The hose arm of a cleaning robot stands on a short post that can be tilted back by hand. This part is the tilting joint, and water passes through it.

Measured from the tilt axis, with the post upright:

- Two lugs, 24 mm wide and reaching 17 mm above the axis, clamp it over a width of 26 mm with one M8 screw on the axis, at 10 kN.
- A flat base plate lies 11 mm below. The part stops against it upright and at 60° back.
- A swivel fitting screws in from above: M18 × 1, seat 26 mm above the axis, stud 7 mm long. A 16 mm clip turns below it, on a spindle that ends 10.2 mm under the seat.
- A G1/8 hose fitting points forward, 30° upward.
- The hose arm tips it with 12.2 N m; the clamp must hold three times that.
- Water at up to 6 bar.
- 200 a year.

Clamp, stops and water passage meet in one small space, so I mill the part from a solid block of 6061.

A 17 mm gallery goes down 19 mm from the top, with M18 × 1 in its first 9 mm. It clears the turning clip and ends 2.9 mm above the 8.2 mm screw hole, so the water never reaches the screw. The G1/8 port is drilled 13 mm deep from its own sloping face into the gallery.

Each clamped face has a recess 17 mm across and 0.5 mm deep round the hole. It moves the grip outward, to a mean radius of at least 10 mm. With an assumed friction of 0.2 on two faces, 10 kN holds 10,000 × 0.2 × 2 × 0.010 = 40 N m. That is only just over three times the load, so it is to be tested.

Underneath, a flat sole stops the post upright. An 11 mm radius rolls back to a second flat at 60°.

The part in CadQuery (millimetres):

```python
"""Trunnion. Tilts about y at the origin; water comes down the gallery and leaves forward."""

import math
import cadquery as cq

G8 = 9.728
G8_CORE = 8.8
TRUNNION_W, TRUNNION_TOP, TILT_H, TILT_HOLE, TILT_RANGE, TRUNNION_HEEL = 26, 26, 11, 8.2, 60, 14  # heights from the tilt axis
TILT_RELIEF = (17, 0.5)
GALLERY_D, GALLERY_DEPTH, PORT_TAP = 17, 19, 9
OUTLET_FROM, OUTLET_ANGLE, OUTLET_REACH, OUTLET_FACE, OUTLET_TAP, OUTLET_DEPTH = 6, 30, 19, 18, 6.5, 13
UNION_THREAD = 18
SIDES = (1, -1)  # left, right
LEFT = (0, 1, 0)


def polar(radius, degrees, about=(0, 0)):
    return about[0] + radius * math.cos(math.radians(degrees)), about[1] + radius * math.sin(math.radians(degrees))


def tapped_hole(d, depth, core, drilled):
    """A blind tapped hole that goes down from the origin, with its pilot and the drill's point."""
    return (
        cq.Workplane("XZ")
        .polyline([(0, -drilled - 0.3 * core), (core / 2, -drilled), (core / 2, -depth), (d / 2, -depth), (d / 2, 0), (0, 0)])
        .close()
        .revolve(360, (0, 0, 0), (0, 1, 0))
    )


OUTLET = polar(OUTLET_REACH, OUTLET_ANGLE, (0, OUTLET_FROM))
OUTLET_WAY = (polar(1, OUTLET_ANGLE)[0], 0, polar(1, OUTLET_ANGLE)[1])


def trunnion_body():
    """Its sole stops it upright, and its heel when it is tilted right back."""
    half, heel = TRUNNION_W / 2, polar(TILT_H, 270 - TILT_RANGE)
    high, low = (polar(s * OUTLET_FACE / 2, OUTLET_ANGLE + 90, OUTLET) for s in SIDES)
    return (
        cq.Workplane("XZ")
        .moveTo(*heel)
        .threePointArc(polar(TILT_H, 270 - TILT_RANGE / 2), (0, -TILT_H))
        .lineTo(TRUNNION_HEEL, -TILT_H)
        .lineTo(*low)
        .lineTo(*high)
        .lineTo(high[0], TRUNNION_TOP)
        .lineTo(-half, TRUNNION_TOP)
        .lineTo(-half, heel[1] + (half + heel[0]) * math.tan(math.radians(TILT_RANGE)))
        .close()
        .extrude(half, both=True)
        .edges(cq.selectors.NearestToPointSelector((high[0], 0, high[1])))
        .fillet(6.5)
    )


block = trunnion_body()
block = block.cut(cq.Workplane("XZ").circle(TILT_HOLE / 2).extrude(TRUNNION_W, both=True))
for s in SIDES:
    relief = cq.Workplane("XZ", origin=(0, s * TRUNNION_W / 2, 0)).circle(TILT_RELIEF[0] / 2).extrude(s * TILT_RELIEF[1])
    block = block.cut(relief)

top = cq.Workplane("XY", origin=(0, 0, TRUNNION_TOP))
block = block.cut(top.circle(GALLERY_D / 2).extrude(-GALLERY_DEPTH, combine=False))
block = block.cut(top.circle(UNION_THREAD / 2).extrude(-PORT_TAP, combine=False))

outlet = cq.Plane(origin=(OUTLET[0], 0, OUTLET[1]), xDir=LEFT, normal=OUTLET_WAY)
outlet_hole = tapped_hole(G8, OUTLET_TAP, G8_CORE, OUTLET_DEPTH).val().moved(cq.Location(outlet))
block = block.cut(cq.Workplane(obj=outlet_hole))

result = block
```
